This frame holds a robot's wire drive. It is live with the welding supply, up to 80 V, and the fuse taps the arc voltage from it; all that joins it to the robot is insulated. X runs along the wire from mid-frame, Y out from the gearbox face, Z up; the wire is at Y 25, Z 0.

- At Y 0: shaft at X 0, Z −33 with a 28 × 5 mm pilot ring; M6 at (±36, −58) and (0, 12); fuse M4 at (50, −40).
- Mounting plane Y 12, given as X, Z: roll axles M6 (±24, −15); pressure-arm pivots M6 (±10, 29); tension rods M5 (±53, 17); wire guide M3 (±5, 4.5).
- Guard at Y 40: M4 (±53, −25).
- Ends X ±60: M12 on the wire line; valve M4 at X 60, Y 11 and 27, Z −50.
- Foot Z −68: M6 at X ±20, Y 16.

Driven rolls are 36 mm across and 20 mm wide. To open, the rods tip outward over the ends, then the arms swing upward. A 13 mm spring cup rides on each rod, centred at Y 17, from Z 37 up. Each roll pair is pressed with 300 N. 2,000 yearly.

Rolls, arms and gearbox mount from the front or back of one plate, so the frame is an open tray. With all pockets facing +Y and 2° of draft, it comes out of a permanent die without cores. A356 suits that, and 2,000 a year pay for the die.

The plate is 12 mm thick, which takes the full 11 mm of thread on the axles. Its top corners are milled to 10 mm, clear of the spring cups. Roll pressure acts 13 mm out from it: 300 × 0.013 = 3.9 N·m at each axle.

Walls 14 mm thick close the bottom and both ends. They carry the foot screws and the M12 threads. Above Z 9.5 the end walls stop, so the rods can tip outward over them and the arms swing up, clear of the wire while it is threaded through. That still leaves 3.5 mm over the M12 threads, and 3 mm over the 13 mm relief at the inlet, X −60.

The plate, foot, ends and back are milled, since they set the rolls in line with the wire.

The part in OpenSCAD (millimetres):

```openscad
// Feeder frame.

$fn = 96;
eps = 0.1;

DRAFT = 2;
LEAD = 0.5;
PITCH = [[3, 0.5], [4, 0.7], [5, 0.8], [6, 1]];
FRAME_HALF = 60;
FRAME_FOOT = -68;
FRAME_TOP = 42;
FRAME_BACK = 12;
FRAME_DEPTH = 40;
FRAME_WALL = 14;
WIRE_Y = 25;
FRAME_SCREWS = [[-20, 16], [20, 16]];
FEED_ROLLS = [[-24, -15], [24, -15]];
FEED_DRIVE = [0, -33];
ARM_PIVOT = [10, 29];
ROD_X = 53;
LEDGE = 9.5;
ROD_PIVOT = [ROD_X, 17];
GEARBOX_EARS = [[-36, -58], [36, -58], [0, 12]];
VALVE_SCREWS = [[11, -50], [27, -50]];
FUSE_AT = [50, -40];
GUIDE_SCREWS = [[-5, 4.5], [5, 4.5]];
GUARD_SCREWS = [[-53, -25], [53, -25]];

function corners(u0, u1, v0, v1) = [[u0, v0], [u1, v0], [u1, v1], [u0, v1]];

// A place on a face, with z pointing out of it.
module seat(side, at, point = [0, 0]) {
    out = side[0] == "-" ? -1 : 1;
    axis = side[1];
    translate(axis == "X" ? [at, point[0], point[1]]
            : axis == "Y" ? [point[0], at, point[1]]
            : [point[0], point[1], at])
        rotate(axis == "X" ? [0, 90 * out, 0]
             : axis == "Y" ? [-90 * out, 0, 0]
             : [out > 0 ? 0 : 180, 0, 0])
            children();
}

// The outline that a taut band takes round equal circles.
module band(points, r) {
    hull()
        for (p = points) translate(p) circle(r);
}

// An outline in x and z, extruded from one y to the other.
module slab(start, end) {
    translate([0, end, 0])
        rotate([90, 0, 0])
            linear_extrude(end - start) children();
}

module through_holes(side, at, points, d, depth) {
    for (p = points)
        seat(side, at, p)
            translate([0, 0, -depth - eps])
                cylinder(d = d, h = depth + 2 * eps);
}

// Blind threads, with the drill's deeper hole and its tip.
module tapped_holes(side, at, points, d, depth) {
    pitch = lookup(d, PITCH);
    drill = round((d - pitch + 0.01) * 10) / 10;
    full = depth + 2.5 * pitch;
    for (p = points)
        seat(side, at, p)
            rotate_extrude()
                polygon([
                    [0, eps], [d / 2, eps], [d / 2, -depth],
                    [drill / 2, -depth], [drill / 2, -full],
                    [0, -full - 0.3 * drill]
                ]);
}

// A cast body which narrows away from its parting, with its faces milled.
module frame_body() {
    x = FRAME_HALF - 3;
    foot = FRAME_FOOT + 3;
    length = FRAME_DEPTH + 1;
    intersection() {
        hull()
            for (p = corners(-x, x, foot, FRAME_TOP - 6))
                seat("+Y", -1, p)
                    cylinder(r1 = 6, r2 = 6 - length * tan(DRAFT), h = length);
        translate([-FRAME_HALF, 0, FRAME_FOOT])
            cube([2 * FRAME_HALF, FRAME_DEPTH + 1, FRAME_TOP - FRAME_FOOT]);
    }
}

difference() {
    frame_body();

    // gearbox screws
    tapped_holes("-Y", 0, [GEARBOX_EARS[0], GEARBOX_EARS[1]], 6, 12);
    // fuse screw
    tapped_holes("-Y", 0, [FUSE_AT], 4, 9);
    // pilot ring seat
    seat("-Y", 0, FEED_DRIVE) {
        translate([0, 0, -5]) cylinder(d = 28, h = 5 + eps);
        translate([0, 0, -LEAD])
            cylinder(d1 = 28, d2 = 28 + 2 * (LEAD + eps), h = LEAD + eps);
    }
    // top gearbox screw
    through_holes("+Y", FRAME_BACK, [GEARBOX_EARS[2]], 6, FRAME_BACK);
    // floor and arm floor
    slab(FRAME_BACK, FRAME_DEPTH + 1) {
        band(corners(-37.5, 37.5, -45.5, 30), 8.5);
        band(corners(-64, 64, LEDGE + 8.5, 36), 8.5);
    }
    // cup room
    for (s = [-1, 1])
        slab(FRAME_BACK - 2, FRAME_BACK + eps)
            band([[s * (ROD_X - 3), FRAME_TOP - 1], [s * FRAME_HALF, FRAME_TOP - 1]], 6);
    // shaft way
    through_holes("+Y", FRAME_BACK, [FEED_DRIVE], 22, FRAME_BACK - 4);
    // guide screws
    through_holes("+Y", FRAME_BACK, GUIDE_SCREWS, 3, FRAME_BACK);
    // axles
    through_holes("+Y", FRAME_BACK,
        concat(FEED_ROLLS, [[-ARM_PIVOT[0], ARM_PIVOT[1]], ARM_PIVOT]), 6, FRAME_BACK);
    // guard screws
    tapped_holes("+Y", FRAME_DEPTH, GUARD_SCREWS, 4, 10);
    // foot screws
    through_holes("-Z", FRAME_FOOT, FRAME_SCREWS, 6, FRAME_WALL);
    // outlet
    through_holes("+X", FRAME_HALF, [[WIRE_Y, 0]], 12, FRAME_WALL);
    // valve screws
    tapped_holes("+X", FRAME_HALF, VALVE_SCREWS, 4, 8);
    // thread relief
    seat("-X", 5 - FRAME_HALF, [WIRE_Y, 0]) cylinder(d = 13, h = 5 + eps);
    // inlet
    through_holes("-X", 5 - FRAME_HALF, [[WIRE_Y, 0]], 12, FRAME_WALL - 5);
    // rod pivots
    through_holes("+Y", FRAME_BACK, [[-ROD_X, ROD_PIVOT[1]], ROD_PIVOT], 5, FRAME_BACK);
}
```
